Behind a 2.5 mm camera lead that winds and unwinds like a clock spring, a frame plate has large openings that the lead must not fall into or chafe on. The cover lies flat on that plate, under a 2 mm ring of 80 mm bore and 88 mm outside; from the tilt axis, the shared M3 screws stand at 47 mm radius at 45, 165 and 255 degrees, counted from the back upward, the lead's clip is screwed 19 mm back and 48 mm up, a 22 mm bearing with a shaft circlip fills the middle, and a 14 mm desiccator head sits 51.5 mm to the back. The lead winds onto a spool's 28 mm drum, and the spool's cheek turns 3 mm from the cover. Nothing loads the cover but the lead's rubbing over 280 degrees of tilt, in dry air, and 200 are used a year.

This is a flat closing sheet, so it is laser-cut from 5052, 0.8 mm thick. The plate behind supports it, and thin sheet takes little from the lead's narrow space.

The disc is 88 mm across, the same as the ring that clamps it, so the whole track of the lead has a smooth floor. It clears the desiccator's head by 0.5 mm. Three ears, 9 mm wide, reach out to the ring's screws. A fourth ear carries the floor on under the lead's clip, so the lead meets no step on its way in.

The middle is open by 26 mm, which clears the bearing and lets the circlip be fitted and removed.

The sheet is tumbled after cutting, because a laser's sharp edge would wear the jacket, and then anodised black. The holes are 3.4 mm, plain clearance for M3.

The part in build123d (millimetres):

```python
"""Cassette back. Closes the frame plate's openings behind the camera lead. The origin is on the tilt axis; x runs to the back and y up."""

import math
from build123d import *

CLEAR = {2: 2.4, 2.5: 2.9, 3: 3.4, 4: 4.5, 5: 5.5}  # ISO 273 medium
COVER_BORE = 26
COVER_POST_R = 47
COVER_POST_ANGLES = (45, 165, 255)
CLIP_REACH = 7
PLATE_CLIP_ALONG = 24.5
CASSETTE_BORE = 80
CASSETTE_D = 88
CASSETTE_BACK_T = 0.8
CASSETTE_EAR_D, CASSETTE_BLEND_R = 9, 2
GATE_ANGLE = 40
CHANNEL_W = 3  # between a cassette's back and its spool's cheek: the turns cannot cross
CUT = Mode.SUBTRACT


def polar(radius, angle):
    return radius * math.cos(math.radians(angle)), radius * math.sin(math.radians(angle))


def rod(d, z0, z1, mode=Mode.ADD):
    with Locations((0, 0, (z0 + z1) / 2)):
        Cylinder(d / 2, abs(z1 - z0), mode=mode)


def bore(d, z0, z1):
    rod(d, z0, z1, CUT)


def on_rim(builder, d):
    """The corners where a notch or an ear meets a round outline."""
    return [v for v in builder.vertices() if abs(v.Y) > 1e-3 and abs(math.hypot(v.X, v.Y) - d / 2) < 1e-3]


COVER_POSTS = [polar(COVER_POST_R, angle) for angle in COVER_POST_ANGLES]
GATE_R = (CASSETTE_BORE - CHANNEL_W) / 2  # of a lead's middle


def by_gate(out, along):
    """A place on the sheet: out from the axis toward the gate, where the lead enters the ring, and from there along the tangent that it comes by."""
    return tuple(a + b for a, b in zip(polar(out, GATE_ANGLE), polar(along, GATE_ANGLE + 90)))


PLATE_CLIP_AT = by_gate(GATE_R + CLIP_REACH, PLATE_CLIP_ALONG)


def cassette_outline(clip=False):
    """The disc with three ears that ring and back share; the back has a fourth, under its lead's clip."""
    with BuildSketch() as outline:
        Circle(CASSETTE_D / 2)
        with Locations(*COVER_POSTS):
            Circle(CASSETTE_EAR_D / 2)
        if clip:
            with Locations(by_gate(GATE_R, PLATE_CLIP_ALONG)):
                SlotCenterToCenter(2 * CLIP_REACH, CASSETTE_EAR_D, rotation=GATE_ANGLE)
        fillet(on_rim(outline, CASSETTE_D), CASSETTE_BLEND_R)
        with Locations(*COVER_POSTS):
            Circle(CLEAR[3] / 2, mode=CUT)
    return outline.sketch


with BuildPart() as back:
    extrude(cassette_outline(clip=True), amount=CASSETTE_BACK_T)
    bore(COVER_BORE, 0, CASSETTE_BACK_T)
    with Locations(PLATE_CLIP_AT):
        bore(CLEAR[3], 0, CASSETTE_BACK_T)

result = back.part
```
